- Base of a motor's optical encoder; 4,000 a year.
- Datum z = 0: the face that carries the sensor board. Minus is toward the motor.
- Mount: three posts end at z = -4, bored 70 mm together; M4 screws on a 79 mm circle at 30, 150 and 270 degrees.
- Two bearings, 19 mm outside, at z = -1.5 to -6.5 and -12.5 to -18.5. Their outer rings are bonded in while a spring presses them apart with 25 N. A 12 mm spindle shoulder passes through at z = 0.
- A coupling turns ahead of z = -20.5.
- Sensor board: two M2 screws at (21.2, -2.8) and (8.2, 19.8). Eight pins on a 1.27 mm pitch, in a row at 120 degrees centred on (18.9, 21.3), stick out 0.8 mm below it, live.
- A ring 69.8 mm across stands round the board, held by three M2.5 screws on a 62 mm circle at 90, 210 and 330 degrees. Two 3 mm dowels at radius 29 mm, at -10 and 70 degrees, align board and ring.
- Room: 100 mm diameter, less a 4 mm cable that passes the housing's rim at about 50 degrees, its near side 45.8 mm from the axis.

What matters is that the spindle runs true to the mount, since any error there bends the coupling. So the housing is turned from a slug of 6061-T6, with pilot and bearing bore cut in one chucking.

The flange is 89 mm across and 5 mm thick. Its 69.97 mm pilot enters the posts by 3 mm and makes the floor 7 mm thick where dowels and small screws need depth. A boss of 27 mm carries both bearings in one straight bore of 19.03 mm, which leaves 0.03 mm for adhesive. A 1.5 mm lip with a 17 mm hole stops the inner bearing's outer ring and lets the spindle through.

On the board side a recess, 70.2 mm across and 1 mm deep, receives the ring. The dowel holes are 2.98 mm, for a press fit. Because the housing is bare metal, a pocket 4 x 14 mm and 2 mm deep keeps it away from the board's live pins.

The part in FreeCAD (millimetres):

```python
"""Encoder housing."""

import math
import FreeCAD as App
import Part
from FreeCAD import Vector

LEAD_IN = 0.5
CLEARANCE = {2: 2.2, 2.5: 2.7, 3: 3.4, 4: 4.5, 6: 6.6, 8: 9}
DOWEL_PRESS = 0.02
POST_CIRCLE = 79
POST_ANGLE = 30
POST_SCREW = 4
HOUSING_D, HOUSING_T, HOUSING_PILOT_H, HOUSING_RECESS, HOUSING_BOSS_D, HOUSING_LIP, HOUSING_HOLE = 89, 5, 3, 1, 27, 1.5, 17
DISC_BEARING, ENCODER_BEARING = (10, 19, 5), (8, 19, 6)  # a 6800 by the disc and a 698 by the coupling, each against a shoulder of the spindle
GLUE_PLAY = 0.03
SPACER_L = 5
PRELOAD_GAP = 1
HOLDER_D = 70
HOLDER_PLAY = 0.2
HOLDER_CIRCLE = 62
HOLDER_ANGLE = 90
HOLDER_SCREW = 2.5
LOCATOR_D = 3
LOCATOR_R = 29
LOCATOR_ANGLE = 40
OPTICS_ANGLE = 30
SENSOR_SCREWS = ((17, -13), (17, 13))
SENSOR_SCREW = 2
LINK_AT = (27, 9)
LINK_POCKET = (4, 14, 2)


def polar(radius, angle):
    return radius * math.cos(math.radians(angle)), radius * math.sin(math.radians(angle))


def ring_of(circle, count, first):
    return [polar(circle / 2, first + k * 360 / count) for k in range(count)]


def section(corners):
    """Half a section of a round piece, through corners (r, z)."""
    points = [Vector(r, 0, z) for r, z in corners]
    return Part.Face(Part.makePolygon(points + points[:1]))


POSTS = ring_of(POST_CIRCLE, 3, POST_ANGLE)
HOLDER_HOLES = ring_of(HOLDER_CIRCLE, 3, HOLDER_ANGLE)
LOCATORS = [polar(LOCATOR_R, side * LOCATOR_ANGLE) for side in (-1, 1)]
OPTICS = App.Placement(Vector(0, 0, 0), App.Rotation(Vector(0, 0, 1), OPTICS_ANGLE))
DISC_BEARING_Z = -HOUSING_LIP - DISC_BEARING[2]
SPINDLE_STEP = DISC_BEARING_Z - SPACER_L - PRELOAD_GAP
HOUSING_FRONT = SPINDLE_STEP - ENCODER_BEARING[2]
HOUSING_FOOT = HOUSING_RECESS - HOUSING_T
HOUSING_OUTSIDE = [(HOUSING_BOSS_D / 2 - LEAD_IN, HOUSING_FRONT), (HOUSING_BOSS_D / 2, HOUSING_FRONT + LEAD_IN), (HOUSING_BOSS_D / 2, HOUSING_FOOT - HOUSING_PILOT_H),
                   (HOLDER_D / 2 - 0.015 - LEAD_IN, HOUSING_FOOT - HOUSING_PILOT_H), (HOLDER_D / 2 - 0.015, HOUSING_FOOT - HOUSING_PILOT_H + LEAD_IN), (HOLDER_D / 2 - 0.015, HOUSING_FOOT),
                   (HOUSING_D / 2, HOUSING_FOOT), (HOUSING_D / 2, HOUSING_RECESS)]
HOUSING_BORE = [(ENCODER_BEARING[1] / 2 + 0.3, HOUSING_FRONT), ((ENCODER_BEARING[1] + GLUE_PLAY) / 2, HOUSING_FRONT + 0.3), ((ENCODER_BEARING[1] + GLUE_PLAY) / 2, -HOUSING_LIP),
                (HOUSING_HOLE / 2, -HOUSING_LIP), (HOUSING_HOLE / 2, 0)]
HOLDER_SEAT = [((HOLDER_D + HOLDER_PLAY) / 2 + 0.3, HOUSING_RECESS), ((HOLDER_D + HOLDER_PLAY) / 2, HOUSING_RECESS - 0.3), ((HOLDER_D + HOLDER_PLAY) / 2, 0)]


def drill(at, diameter):
    """A cylinder right through the housing."""
    return Part.makeCylinder(diameter / 2, HOUSING_RECESS - HOUSING_FRONT + 2, Vector(*at, HOUSING_FRONT - 1))


def countersink(at, radius):
    """A 90 degree cone, of this radius at z = 0."""
    return Part.makeCone(0, radius, radius, Vector(*at, -radius))


def slot(at, width, length, depth):
    """A slot along y, down from z = 0."""
    x, y = at
    r, h = width / 2, (length - width) / 2
    a, b, c, d = Vector(x + r, y - h, 0), Vector(x + r, y + h, 0), Vector(x - r, y + h, 0), Vector(x - r, y - h, 0)
    wire = Part.Wire([
        Part.LineSegment(a, b).toShape(),
        Part.Arc(b, Vector(x, y + h + r, 0), c).toShape(),
        Part.LineSegment(c, d).toShape(),
        Part.Arc(d, Vector(x, y - h - r, 0), a).toShape(),
    ])
    return Part.Face(wire).extrude(Vector(0, 0, -depth))


housing = section([*HOUSING_OUTSIDE, *HOLDER_SEAT, *reversed(HOUSING_BORE)]).revolve(Vector(0, 0, 0), Vector(0, 0, 1), 360)

holes = [drill(p, CLEARANCE[POST_SCREW]) for p in POSTS]
holes += [drill(p, HOLDER_SCREW) for p in HOLDER_HOLES]

optics = [drill(p, SENSOR_SCREW) for p in SENSOR_SCREWS]
optics += [drill(p, LOCATOR_D - DOWEL_PRESS) for p in LOCATORS]
optics += [countersink(p, LOCATOR_D / 2 + 0.3) for p in LOCATORS]
optics.append(slot(LINK_AT, *LINK_POCKET))
holes += [tool.transformed(OPTICS.toMatrix()) for tool in optics]

for hole in holes:
    housing = housing.cut(hole)

result = housing.removeSplitter()
Part.show(result)
```
